The front deck of a tracked robot has an opening through which the cable glands of its front lamps are fitted. It needs a lid. The lid goes on before a crane is bolted above it and is hardly ever opened again.

From the middle of the opening:
- Opening: 476 mm across the robot, 162 mm along it.
- Threaded inserts M8 in the deck, closed at the bottom and sealed under their heads: two rows of six at 102 mm pitch, 99 mm ahead and behind, and one at 255 mm to either side on the middle line. Their heads stand 2 mm proud, and the lid seats on them.
- Sponge gasket, 3 mm thick, squeezed to 2; it pushes back with about 0.05 MPa.
- Free deck: 290 mm to either side, 125 mm ahead and behind.

IP65, with rain and hosing. 100 a year.

With the seats and the gasket's squeeze set by the inserts, the lid can be a flat plate; no folded rim is needed. I laser-cut it from 3 mm aluminium 5052, which doesn't rust where the paint is scratched and weighs about 1 kg.

What matters is that its edge stays down between bolts. The gasket, some 32 mm wide, lifts with 1.6 N per mm. Over the 102 mm between two bolts, an edge strip 36 mm wide gives way by 0.08 mm if its ends are held level, and by 0.4 mm even if they could tilt freely, against 1 mm of squeeze.

The plate measures 548 x 234 mm. That covers the opening by 36 mm all round, with the bolts near the middle of this rim. The fourteen holes are 9 mm for M8, and the corners have a 12 mm radius.

The model, in OpenSCAD:

```openscad
// Hatch. Bolted down before the crane goes on. Nothing under it needs service: all the hull's electric units are reached through another opening, further back in the deck.
//
// The front is toward -y. The middle of the opening lies at x = 0, y = HATCH_Y, and the lid's underside at z = 0.

$fn = 96;

HATCH_SIZE = [548, 234];
HATCH_Y = -41;
HATCH_T = 3;
HATCH_R = 12;
HATCH_BOLTS = [102, 198];
HOLE_M8 = 9;
SIDES = [-1, 1];  // right, left

HATCH_BOLT_AT = [
    for (s = SIDES, k = [0:5]) [HATCH_BOLTS[0] * (k - 2.5), HATCH_Y + s * HATCH_BOLTS[1] / 2],
    for (s = SIDES) [s * 5 * HATCH_BOLTS[0] / 2, HATCH_Y]
];

module rounded_rectangle(size, r) {
    offset(r = r) offset(delta = -r) square(size, center = true);
}

module hatch() {
    linear_extrude(height = HATCH_T)
        difference() {
            translate([0, HATCH_Y]) rounded_rectangle(HATCH_SIZE, HATCH_R);
            for (p = HATCH_BOLT_AT)
                translate(p) circle(d = HOLE_M8);
        }
}

hatch();
```
